Background: a welded box column, 2.3 m tall, carries a cantilever boom with a welding robot. It must come off its travelling deck for transport. This part joins the column's lower end to the deck.

- Datum: the column's vertical centreline; y points away from the work.
- Column walls: 10 mm plate, 580 mm over x and 770 mm over y, welded on top.
- The deck below is milled flat. It has M20 threads at x ±325 with y ±84, ±252 and ±420, and at x ±110 with y ±420.
- Two 16 mm dowels: x −325, y −335, and x 325, y 335.
- Cables up to 18 mm thick rise through the middle.
- Load: 24 kN down and 30 kN·m tipping toward −y.
- Welding pulls the part out of flat by up to 2 mm; the joint must still seat fully.
- 40 a year.

The joint has to be stiff and flat more than strong. If the column tips about the front edge, the rear bolts see 30 kN·m × 0.875 m / 5.0 m² = 5.3 kN each, little for an M20.

I cut a 720 × 910 mm flange from 25 mm S355 plate. After welding, 3 mm is milled off its underside, which removes the 2 mm of distortion and leaves 22 mm. The lip stands 70 mm outside the walls, with the bolts in its middle, 35 mm out, so a spanner fits beside the weld.

A 440 × 620 mm window with 60 mm corners lets the cables up and saves 47 kg. It still leaves at least 60 mm of plate inside the walls. Bolt holes are 22 mm for easy lowering, so the dowels set the position. Their holes are reamed through flange and deck together, once the column is aligned.

The part in build123d (millimetres):

```python
"""Column foot. The column's centreline stands at x 0, y 235; the milled underside is at z 0."""

from build123d import *

def grid(us, vs):
    return [(u, v) for u in us for v in vs]


def row(count, pitch, centre=0):
    return [centre + pitch * (k - (count - 1) / 2) for k in range(count)]


CLEAR = {3: 3.4, 4: 4.5, 5: 5.5, 6: 6.6, 8: 9, 10: 11, 12: 13.5, 16: 17.5, 20: 22}  # ISO 273
FLANGE_STOCK = 3
COLUMN_W = 580
COLUMN_Y = (-150, 620)
COLUMN_FOOT_T = 25 - FLANGE_STOCK
FLANGE_LIP = 70
BOLT_X = COLUMN_W / 2 + FLANGE_LIP / 2
FOOT_BOLTS = grid((-BOLT_X, BOLT_X), row(6, 168, 235)) + grid((-110, 110), (-185, 655))
FOOT_DOWELS = [(-BOLT_X, -100), (BOLT_X, 570)]
CUT = Mode.SUBTRACT
DIRECTION = {"x": Vector(1, 0, 0), "y": Vector(0, 1, 0), "z": Vector(0, 0, 1)}


def across(axis, level):
    """The sketch plane square to an axis; its two coordinates are the other axes in the order x, y, z."""
    return {"x": Plane.YZ, "y": Plane.XZ, "z": Plane.XY}[axis].offset(-level if axis == "y" else level)


def pad(w, h, r, a, b, axis="z", at=((0, 0),), mode=Mode.ADD):
    with BuildSketch(across(axis, a)) as sketch:
        with Locations(*at):
            RectangleRounded(w, h, r)
    extrude(sketch.sketch, b - a, DIRECTION[axis], mode=mode)


def window(w, h, r, a, b, axis="z", at=((0, 0),)):
    pad(w, h, r, a, b, axis, at, CUT)


def boss(d, a, b, axis="z", at=((0, 0),), mode=Mode.ADD):
    with BuildSketch(across(axis, a)) as sketch:
        with Locations(*at):
            Circle(d / 2)
    extrude(sketch.sketch, b - a, DIRECTION[axis], mode=mode)


def holes(d, a, b, axis="z", at=((0, 0),)):
    boss(d, a, b, axis, at, CUT)


y0 = COLUMN_Y[0] - FLANGE_LIP
y1 = COLUMN_Y[1] + FLANGE_LIP
t = COLUMN_FOOT_T
bolts = FOOT_BOLTS
pins = FOOT_DOWELS

with BuildPart() as part:
    pad(COLUMN_W + 2 * FLANGE_LIP, y1 - y0, 10, 0, t, at=[(0, (y0 + y1) / 2)])
    window(440, 620, 60, 0, t, at=[(0, sum(COLUMN_Y) / 2)])
    holes(CLEAR[20], 0, t, at=bolts)
    holes(16, 0, t, at=pins)

result = part.part
```
